This is the lower half of the bolted joint between a tilting arm and the frame that carries the suction cups. The frame must come off for transport and go back square.

Datum: the centre of the joint. The arm's flange has a face of 80 x 142 mm, with M8 threads at ±28 mm across its short side and ±61 mm along its long side. Two 6 mm dowels stand out of it by 8 mm, at 0 and ±61 mm. On your other face stand two mild steel gussets, 5 mm thick and 74 mm wide. Their outer faces are 25 mm either side of the centre, measured along the long side.

If a panel catches while tilting, the joint sees 330 N m about the long side's direction. Twenty a year, used indoors.

The bad case is the caught panel. The joint then tips about one long edge and pulls on the two far screws, 68 mm away: 330,000 / 68 / 2 = 2.4 kN each. Each screw is 36 mm outside its gusset, so the plate bends with 87 N m. With 40 mm of width working at each screw, 8 mm of thickness gives about 205 MPa, inside the 235 of S235. At 6 mm it would yield.

So the plate is laser-cut from 8 mm, with the arm flange's outline and 6 mm corner radii. The screws pass through 9 mm holes, which leave the locating to the dowels. The dowels' holes are reamed to 6.03 mm after the gussets are welded on, because the heat would shift them. The frame then slides off its dowels and returns to the same place.

CAD program (CadQuery, mm):

```python
"""Spine flange. x lies along its short side; z = 0 is the gussets' face, and the joint's face is z = 8."""

import cadquery as cq

SLIP = 0.03                          # a hole is reamed this much over to slide on its pin, or under to hold a dowel
CLEAR = {4: 4.5, 5: 5.5, 6: 6.6, 8: 9, 10: 11}
ARM_FLANGE, FLANGE_SCREWS = (80, 142, 8), [(x, y) for x in (-28, 28) for y in (-61, 61)]  # width, length and thickness; the screws' places
DOWEL_D = 6
FLANGE_DOWELS = [(0, -61), (0, 61)]


def plate(size, r, *hole_sets):
    """A plate about the origin; each set is (places, diameter)."""
    part = cq.Workplane("XY").box(*size, centered=(True, True, False)).edges("|Z").fillet(r)
    for spots, d in hole_sets:
        part = part.cut(cq.Workplane("XY").pushPoints(spots).circle(d / 2).extrude(size[2]))
    return part


def make_spine_flange():
    return plate(ARM_FLANGE, 6, (FLANGE_SCREWS, CLEAR[8]), (FLANGE_DOWELS, DOWEL_D + SLIP))


result = make_spine_flange()
```
